This tube joins the two upright sleeves in which the front legs of a folding walking frame turn. The sleeves are mild steel, 29 mm outside with a 1 mm wall. At the tube's height their axes are 435 mm apart; towards the top they lean 6° to the rear and 2° inward.

Near each sleeve, the tube also parks a plastic clip made for a 25.4 mm tube. The clip's upright 5.9 mm pin passes right through.

When the frame is folded, a leg lies behind the tube and reaches 17 mm forward of the line through the sleeve axes. It must not touch.

The user's weight tries to spread the legs and bends the tube with up to 16 N·m. The finished assembly gets a 0.06 mm coat and is used in rain. We need 50,000 a year.

The sleeves are mild steel, so the tube is S235 too and can be welded to them. The clips fix 25.4 mm outside. With a 1.5 mm wall the section modulus is 636 mm³, or about 430 mm³ at the clip pins' holes, where 16 N·m gives 37 MPa.

The tube leaves each sleeve 35° forward and then runs straight across, 32 mm in front of the sleeve axes. Its rear face is 32 − 12.7 = 19.3 mm forward, about 2 mm clear of the folded leg. Both bends have the same 50 mm radius, so one tool makes them.

Each end is coped to the sleeve's 29 mm and its lean, for a close weld. The parking holes are 6.5 mm, which leaves room for the coat round a 5.9 mm pin. They stand 36 mm from the sleeve axes, on the straight just before the bend, and are drilled after bending.

The model, in CadQuery:

```python
"""Cross tube."""

import math
import cadquery as cq

WIDTH = 464
LEAN, SPLAY, TOE = 6, 2, 2  # legs fore and aft, sides outward at the foot, sides outward at the rear
FRAME_D = 25.4
SLEEVE_D = 29
CROSS_WALL = 1.5
CROSS_R = 50
CROSS_AT = 460
PARK_HOLE = 6.5
CROSS_BOW, CROSS_ANGLE, COPE_EAR, CLIP_AT = 32, 35, 8, 36


def sin(degrees):
    return math.sin(math.radians(degrees))


def cos(degrees):
    return math.cos(math.radians(degrees))


def turn(axis, degrees):
    return cq.Location((0, 0, 0), axis, degrees)


# directions of the left and right legs
LEGS = [
    turn((0, 0, 1), -s * TOE) * turn((0, 1, 0), -s * SPLAY) * turn((1, 0, 0), -LEAN)
    for s in (-1, 1)
]
CROSS_HALF = WIDTH / 2 + (LEGS[1] * cq.Location((0, 0, CROSS_AT))).toTuple()[0][0]
COPES = [cq.Location((s * CROSS_HALF, 0, 0)) * leg for s, leg in zip((-1, 1), LEGS)]
CROSS_REACH = CROSS_BOW / sin(CROSS_ANGLE)


def arm(distance):
    """A point on the right arm of the tube, measured from the leg's axis."""
    return CROSS_HALF - distance * cos(CROSS_ANGLE), -distance * sin(CROSS_ANGLE)


# centreline, with the two bends between tangent points
bend = CROSS_R * math.tan(math.radians(CROSS_ANGLE / 2))
end_x, end_y = arm(COPE_EAR)
arm_x, arm_y = arm(CROSS_REACH - bend)
middle_x = arm(CROSS_REACH)[0] - bend
path = (
    cq.Workplane("XY")
    .moveTo(-end_x, end_y)
    .lineTo(-arm_x, arm_y)
    .tangentArcPoint((-middle_x, -CROSS_BOW), relative=False)
    .lineTo(middle_x, -CROSS_BOW)
    .tangentArcPoint((arm_x, arm_y), relative=False)
    .lineTo(end_x, end_y)
)

start = cq.Plane(origin=(-end_x, end_y, 0), normal=(cos(CROSS_ANGLE), -sin(CROSS_ANGLE), 0))
cross = (
    cq.Workplane(start)
    .circle(FRAME_D / 2)
    .circle(FRAME_D / 2 - CROSS_WALL)
    .sweep(path)
)

# drilled holes
hole_x, hole_y = arm(CLIP_AT)
cross = cross.cut(
    cq.Workplane("XY")
    .pushPoints([(-hole_x, hole_y), (hole_x, hole_y)])
    .circle(PARK_HOLE / 2)
    .extrude(0.75 * FRAME_D, both=True)
)

# copes around the leg sleeves
for cope in COPES:
    cross = cross.cut(
        cq.Workplane(cq.Plane(cope)).circle(SLEEVE_D / 2).extrude(FRAME_D, both=True)
    )

result = cross
```
